We need the outer wall of a bench-top gel imaging cabinet: both sides and the front above the door, dark inside.

- Outside it is 508 mm wide, 381 deep at the bottom, and runs from 10 to 680 above the bench. The front leans back 7°.
- Measured up that slope, the door ends at 440 mm. Its face and 25 mm corners must continue into this part.
- Below that, the side walls end at a steel frame 33 mm behind the door's face.
- A finger cup sits behind the right wall's front edge. Its mouth is 90 mm high, reaches 14 back, and is centred 299 up the slope.
- Four M16 keys at 40 mm pitch sit at 560 up the slope, a 10 mm lamp at 600.
- The rear cover's folded part is 462 mm wide, its M3 screws 482 apart, at 30, 240, 450 and 660 above the bench.

The whole cabinet may weigh 45 kg. 300 a year.

Both sides and the header are one sheet, so the visible front corners have no seam. The 25 mm corners are rolled and everything else is laser cut and folded, which needs no dedicated tools at 300 a year. DC01 steel bends well and can be welded to the frame, after which the whole is powder coated.

The sheet is 1.5 mm. About 0.6 m² of it weighs 0.6 × 1.5 × 7.85 = 7 kg; 3 mm would take 14 of the 45 kg allowed.

The header stops at 443 mm up the slope, which leaves the door a 3 mm gap. Below it the side walls are cut back to the frame. The right one has a 90 × 14 mm notch with 11 mm corners for the finger cup.

At the rear, 22 mm flanges turn inward and leave 464 mm between them, 1 mm a side for the cover. They carry the eight clinch nuts, so the sides show no screws. The keys get 16.2 mm holes and the lamp 10.2.

CAD program (OpenSCAD, mm):

```openscad
// Shell.

$fn = 96;

WIDTH = 508;
DEPTH = 381;
TOP = 683;
FOOT_H = 10;
LEAN = 7;
REAR = 201;
CORNER_R = 25;
HEADER_Z = 443;
T = 1.5;
ROOF_T = 3;
RECESS_Z = 299;
RECESS_L = 90;
RECESS_W = 14;
RECESS_DEEP = 5;
RECESS_R = 6;
REAR_FLANGE = 22;
DOOR_T = 26;
KNUCKLE = 7;
CLINCH_M3 = 4.2;
HALF = WIDTH / 2;
INSIDE = WIDTH / 2 - T;
CEILING = TOP - ROOF_T;
SLOPE = tan(LEAN);
COS = cos(LEAN);
FRAME_X = DOOR_T + KNUCKLE;
FRONT_X = REAR - DEPTH - FRAME_X / COS;
eps = 0.1;

// The frame of the leaning front: x into the cabinet, z up along the front.
module on_front() {
    translate([FRONT_X, 0, FOOT_H]) rotate([0, LEAN, 0]) children();
}

module drill(d, reach = 4) {
    rotate([0, 90, 0]) cylinder(d = d, h = 2 * reach, center = true);
}

// The cabinet's outside, or the room within its wall.
module body(inset, over = 0) {
    h = CEILING - FOOT_H + 2 * over;
    hull()
        for (side = [-1, 1]) {
            translate([REAR - 2 * T, side * (HALF - 2 * T), FOOT_H - over])
                cylinder(r = 2 * T - inset, h = h);
            // round across the leaning edge, so an ellipse in plan
            translate([FRONT_X + CORNER_R / COS, side * (HALF - CORNER_R), FOOT_H])
                multmatrix([[1, 0, SLOPE, 0], [0, 1, 0, 0], [0, 0, 1, 0], [0, 0, 0, 1]])
                    translate([0, 0, -over])
                        scale([1 / COS, 1, 1])
                            cylinder(r = CORNER_R - inset, h = h);
        }
}

module slab(size, t, r) {
    linear_extrude(t)
        offset(r = r)
            square([size[0] - 2 * r, size[1] - 2 * r], center = true);
}

difference() {
    body(0);
    body(T, over = 1);

    // opening between the rear flanges
    translate([REAR - 2 * T, -HALF + REAR_FLANGE, 0])
        cube([4 * T, WIDTH - 2 * REAR_FLANGE, TOP]);

    on_front() {
        // room for the door
        translate([FRAME_X - 100, -HALF - 1, HEADER_Z - TOP])
            cube([100, WIDTH + 2, TOP]);

        // recess in the side wall
        translate([FRAME_X, -INSIDE + eps, RECESS_Z])
            rotate([90, 0, 0])
                slab([2 * RECESS_W, RECESS_L], T + 2 * eps, RECESS_R + RECESS_DEEP);

        // keys and pilot lamp
        for (y = [-60, -20, 20, 60])
            translate([0, y, 560]) drill(16.2);
        translate([0, 0, 600]) drill(10.2);
    }

    // cover screws
    for (side = [-1, 1], z = [30 : 210 : 660])
        translate([REAR, side * (WIDTH - 26) / 2, z]) drill(CLINCH_M3);
}
```
